Job: carry the circuit board of an optical encoder above its spinning code disc, and keep dust off the disc. Heights count from the motor's rear face.

- The rear face has a centring pilot, 34.75 mm across and 1 high, and three M2.5 threads at radius 20.5, at 90°, 210° and 330°.
- The disc is 32 mm across, its coded side 7.5 mm up.
- The board's underside must lie 10 mm up. It is 47 mm across and 1.6 thick, with clearance holes over the three threads and two 2.1 mm holes at radius 19, at 20° and 180°.
- During setting, the board is shifted up to 0.3 mm each way to find the best signal, without turning far. Then the M2.5 x 16 screws clamp board and holder together.
- A gasket with a 47.5 mm bore lies round it all.

It runs at up to 85 °C, where the height must stay put. We build 20,000 a year.

The reading distance depends on this piece's height, so it is moulded in PPS-GF40, which is stiff and grows little with heat.

It is a closed ring, 10 mm high with a 1.7 mm wall, which both supports the board and shields the disc. The 35 mm bore drops over the pilot with 0.25 mm of play and leaves about 1.4 mm round the disc. Both walls have 0.6° of draft, leaning the same way, so the thickness stays even.

Three bosses, 5.6 mm wide, take the screws in 2.7 mm holes right through. The clamping force thus runs straight down from board to motor. They reach out to 23.3 mm, inside the gasket's 23.75.

Two pegs on top enter the board's 2.1 mm holes. They are 1.5 mm across at the root, which leaves exactly the 0.3 mm of shift each way, and they taper so that the board drops on easily.

CAD program (CadQuery, mm):

```python
"""Encoder holder."""

import math
import cadquery as cq

MOULD_DRAFT = 0.6
HOLDER_PILOT_D = 35
HOLDER_H, HOLDER_WALL, HOLDER_BOSS_D = 10, 1.5, 5.6
HOLDER_SCREW_R, HOLDER_SCREW_ANGLES, SMALL_HOLE = 20.5, (90, 210, 330), 2.7
BOARD_T = 1.6
PEG_HOLE = 2.1
BOARD_FLOAT = 0.3  # each way: the board is shifted to the best signal before its screws are tightened
HOLDER_PEG_R, HOLDER_PEG_ANGLES, HOLDER_PEG_D = 19, (20, 180), PEG_HOLE - 2 * BOARD_FLOAT
BREAK = 0.3


def polar(radius, angle):
    return radius * math.cos(math.radians(angle)), radius * math.sin(math.radians(angle))


def slope(angle):
    return math.tan(math.radians(angle))


HOLDER_SCREW_AT = [polar(HOLDER_SCREW_R, a) for a in HOLDER_SCREW_ANGLES]
HOLDER_PEG_AT = [polar(HOLDER_PEG_R, a) for a in HOLDER_PEG_ANGLES]


def outline(z):
    """The holder's outline at height z, drawn in by the draft; its inner corners are rounded."""
    inset = z * slope(MOULD_DRAFT)
    ring = bore + HOLDER_WALL + 0.2 - inset
    boss = HOLDER_BOSS_D / 2 - inset
    peg = HOLDER_PEG_D / 2 + 0.7 - inset
    rounding = 0.5 + inset
    reach = ring + rounding  # from the axis to the centres of the roundings

    path = []  # (x, y, straight): the end of each edge, counterclockwise from the first boss
    for angle in sorted(HOLDER_SCREW_ANGLES + HOLDER_PEG_ANGLES, key=lambda a: (a - HOLDER_SCREW_ANGLES[0]) % 360):
        if angle in HOLDER_SCREW_ANGLES:
            y = boss + rounding
            x = math.sqrt(reach**2 - y**2)
            side = [
                (x, -boss, False),
                (HOLDER_SCREW_R, -boss, True),
                (HOLDER_SCREW_R, boss, False),
                (x, boss, True),
            ]
        else:
            x = (reach**2 + HOLDER_PEG_R**2 - (peg + rounding) ** 2) / (2 * HOLDER_PEG_R)
            y = math.sqrt(reach**2 - x**2)
            part = peg / (peg + rounding)
            px, py = HOLDER_PEG_R + (x - HOLDER_PEG_R) * part, y * part
            side = [(px, -py, False), (px, py, False)]
        part = ring / reach
        for px, py, straight in [(x * part, -y * part, False), *side, (x * part, y * part, False)]:
            at = polar(math.hypot(px, py), angle + math.degrees(math.atan2(py, px)))
            path.append((*at, straight))

    wire = cq.Workplane("XY", origin=(0, 0, z)).moveTo(*path[1][:2])
    for x, y, straight in path[2:] + path[:2]:
        wire = wire.lineTo(x, y) if straight else wire.tangentArcPoint((x, y), relative=False)
    return wire.close().val()


def cored(d, length):
    """A moulded screw hole that stands on z = 0 and widens toward it."""
    return cq.Solid.makeCone(d / 2 + length * slope(MOULD_DRAFT), d / 2, length)


bore, screw_hole = HOLDER_PILOT_D / 2, cored(SMALL_HOLE, HOLDER_H)

holder = cq.Workplane(obj=cq.Solid.makeLoft([outline(0), outline(HOLDER_H)], True))

pilot = (
    cq.Workplane("XZ")
    .polyline([
        (0, 0),
        (bore + BREAK, 0),
        (bore, BREAK),
        (bore - HOLDER_H * slope(MOULD_DRAFT), HOLDER_H),
        (0, HOLDER_H),
    ])
    .close()
    .revolve(360, (0, 0, 0), (0, 1, 0))
)
holder = holder.cut(pilot)

for x, y in HOLDER_SCREW_AT:
    holder = holder.cut(cq.Workplane(obj=screw_hole).translate((x, y, 0)))

# pegs that clock the board and leave it its float
peg = cq.Solid.makeCone(HOLDER_PEG_D / 2, HOLDER_PEG_D / 2 - 0.15, BOARD_T)
for x, y in HOLDER_PEG_AT:
    holder = holder.union(cq.Workplane(obj=peg).translate((x, y, HOLDER_H)))

result = holder
```
